This wall forms the inner half of a camera fork's left side and carries the swing drive. Datum: the swing axis, x forward and z up; depth outward from the face on the fork's root.

- The root bears on it from x -80 to -54 (-46 at its edges), and z ±30. An O-ring in the root's face runs round gearmotor and cable.
- Camera shaft: seal 12 x 22 x 6 at depth -3 to 3, and bearing 10 x 19 x 5 at 3 to 8. The turning camera body is at -0.5, with a round recess 27 across and 3 deep.
- Gearmotor, 16 across, at (-64.8, -16.2). Its face is at 0, with a pilot 6 across and 1.5 high, and M2 threads ±5.5 in x. Its pinion is 15.2 across.
- Idler pins, 4 across, at (-23.3, -5.8) and (-46.6, -11.6). The gears, 24 mm on the pitch circle and 25.6 over the tips, start at 9.2, under a sealed cover.
- Cable bush, 7 across, at (-68, -2). Hall sensor, 4 x 7, at (-38, 3), reading through the wall.

Water lies between wall and camera. The swing torque is 0.7 N m at most. 60 a year.

The gear centres, bearing and seal must agree, so they are all bored in one 6061 plate, milled 9 mm thick. It tapers from the root to a 23 mm radius round the swing axis.

Seal and bearing together need 11 mm. A boss, 26 mm across and 3 mm high, therefore runs in the camera's recess with 0.5 mm of play, and the camera body shuts the seal in.

The motor bolts to a 3 mm web. Outside that web, a 16.4 mm bore holds its screw heads and lets the pinion turn.

The pin holes are 7 mm deep and blind, so 2 mm of metal keeps the water out. At 0.7 N m each mesh carries 0.7 / 0.012 = 58 N, and an idler pin about twice that. The sensor's pocket stops 1 mm short of the wet side.

A groove for 1 mm cord surrounds the gears. Two dowel holes place the plate on the root.

The part in FreeCAD (millimetres):

```python
"""Drive cheek. The swing axis is at x = 191, z = 0; the face on the root is at y = 27, and depth runs along +Y."""

import math
import FreeCAD as App
import Part
from FreeCAD import Vector

CLEAR = {2: 2.4, 2.5: 2.9, 3: 3.4, 4: 4.5}  # ISO 273, medium
BEARINGS = {6001: (12, 28, 8, 17.1, 22.9), 6800: (10, 19, 5, 12.9, 16.1), 6802: (15, 24, 5, 17.9, 21.1), 6805: (25, 37, 7, 28.8, 33.2), 6902: (15, 28, 7, 19.2, 23.8),
            6903: (17, 30, 7, 21.2, 25.8)}  # bore, outside, width, the rings' lands
GROOVES = {1: (1.4, 0.75), 1.5: (2.1, 1.15), 2: (2.7, 1.5)}  # O-ring cord: width and depth of its groove
LEAD_IN = 0.4
HEAD_M = 0.8
PINION_Z = 17
SWING_GEAR_Z = 30
MOTOR_PLATE_T = 3
SMALL_MOTOR_SCREW = 5.5
SWING_HOME = (153, 3)
FORK_REAR = 111
FORK_KNEE = 146
FORK_HIGH = 30
FORK_IN = 27
SWING_X = 191
CHEEK_R = 23
CHEEK_SPLIT = 36
SWING_SLOPE = 14
SWING_SEAL = (12, 22, 6)
SEAL_BOSS_D = 26
SEAL_BOSS_HIGH = 3
SWING_SEAL_Y = FORK_IN - SEAL_BOSS_HIGH
SWING_BEARING_Y = SWING_SEAL_Y + SWING_SEAL[2]
SWING_STEPS = (HEAD_M * SWING_GEAR_Z, 2 * HEAD_M * SWING_GEAR_Z, HEAD_M * (2.5 * SWING_GEAR_Z + PINION_Z / 2))
*SWING_IDLERS, SWING_MOTOR = [(SWING_X - d * math.cos(math.radians(SWING_SLOPE)), -d * math.sin(math.radians(SWING_SLOPE))) for d in SWING_STEPS]
WIRE_WAY = (123, -2)
DOWEL_FREE = 3.04
WAIST_SCREW, WAIST_R = (159.6, -22.8), 5  # in the cover's lower edge, where gear room and seal draw in between the idlers
CHEEK_SCREWS, COVER_SCREWS, CHEEK_DOWELS = [(116, 24.5), (136, 24.5), (115.5, -25.5)], [(166, 19), (210.3, 0), WAIST_SCREW], [(116, 12), (126, 24.5)]
Y = Vector(0, 1, 0)
SIDES = (-1, 1)  # right, left


def polar(r, degrees, centre=(0, 0)):
    return centre[0] + r * math.cos(math.radians(degrees)), centre[1] + r * math.sin(math.radians(degrees))


def tangent(a, b):
    """The straight from circle a to circle b (x, z, r) that has both on its left."""
    angle = math.degrees(math.atan2(b[1] - a[1], b[0] - a[0]) - math.acos((a[2] - b[2]) / math.dist(a[:2], b[:2])))
    return polar(a[2], angle, a), polar(b[2], angle, b), angle


def taut_outline(circles, y, grow=0):
    """The face at that y whose outline is drawn taut round circles (x, z, r), listed anticlockwise; one of negative radius presses on it from outside."""
    circles = [(x, z, r + grow) for x, z, r in circles]
    runs = [tangent(a, b) for a, b in zip(circles, circles[1:] + circles[:1])]
    point = lambda p: Vector(p[0], y, p[1])
    edges = []
    for circle, before, after in zip(circles, runs[-1:] + runs, runs):
        if circle[2]:
            middle = polar(circle[2], before[2] + (after[2] - before[2]) % math.copysign(360, circle[2]) / 2, circle)
            edges.append(Part.Arc(point(before[1]), point(middle), point(after[0])).toShape())
        edges.append(Part.LineSegment(point(after[0]), point(after[1])).toShape())
    return Part.Face(Part.Wire(edges))


def seat(point, way, d, depth):
    """A fitting bore with its lead-in."""
    return [Part.makeCylinder(d / 2, depth, point, way),
            Part.makeCone(d / 2 + LEAD_IN, d / 2, LEAD_IN, point, way)]


def groove(line, way, cord):
    """An O-ring's groove along line(grow)."""
    width, depth = GROOVES[cord]
    return line(width / 2).extrude(way * depth).cut(line(-width / 2).extrude(way * depth))


def cheek_outline(y):
    return taut_outline([(FORK_REAR, -FORK_HIGH, 0), (FORK_KNEE, -FORK_HIGH, 0), (SWING_X, 0, CHEEK_R), (FORK_KNEE, FORK_HIGH, 0), (FORK_REAR, FORK_HIGH, 0)], y)


def train_line(grow):
    room = HEAD_M * (SWING_GEAR_Z / 2 + 2)
    return taut_outline([(*SWING_MOTOR, 8.6), (*SWING_IDLERS[1], room), (*WAIST_SCREW, -WAIST_R), (*SWING_IDLERS[0], room), (SWING_X, 0, room + 0.2), (*WIRE_WAY, 4.5)], CHEEK_SPLIT, grow + 1.7)


def trunnion_seat(part):
    mouth, step = (Vector(SWING_X, y, 0) for y in (SWING_SEAL_Y, SWING_BEARING_Y))
    part = part.fuse(Part.makeCylinder(SEAL_BOSS_D / 2, SEAL_BOSS_HIGH, mouth, Y)).removeSplitter()
    tools = seat(mouth, Y, *SWING_SEAL[1:])
    tools += seat(step, Y, *BEARINGS[6800][1:3])
    tools.append(Part.makeCylinder(16.5 / 2, CHEEK_SPLIT - SWING_BEARING_Y, step, Y))
    for tool in tools:
        part = part.cut(tool)
    return part


SWING_MOTOR_SCREWS = [(SWING_MOTOR[0] + s * SMALL_MOTOR_SCREW, SWING_MOTOR[1]) for s in SIDES]


def make_drive_cheek():
    """The left cheek's inner half carries the swing motor and its gears"""
    thickness = CHEEK_SPLIT - FORK_IN
    inward = Y * -1
    part = trunnion_seat(cheek_outline(FORK_IN).extrude(Y * thickness))
    for spots, d, depth in [
        ([SWING_MOTOR], 16.4, thickness - MOTOR_PLATE_T),
        ([SWING_MOTOR], 6.1, thickness),
        ([WIRE_WAY], 7, thickness),
        (SWING_MOTOR_SCREWS, CLEAR[2], thickness),
        (SWING_IDLERS, 4, 7),
        ([SWING_HOME], 4.1, thickness - 1),
        (CHEEK_SCREWS, CLEAR[2.5], thickness),
        (COVER_SCREWS, 2.5, thickness),
        (CHEEK_DOWELS, DOWEL_FREE, thickness),
    ]:
        for x, z in spots:
            part = part.cut(Part.makeCylinder(d / 2, depth, Vector(x, CHEEK_SPLIT, z), inward))
    return part.cut(groove(train_line, inward, 1)).removeSplitter()


result = make_drive_cheek()
Part.show(result)
```
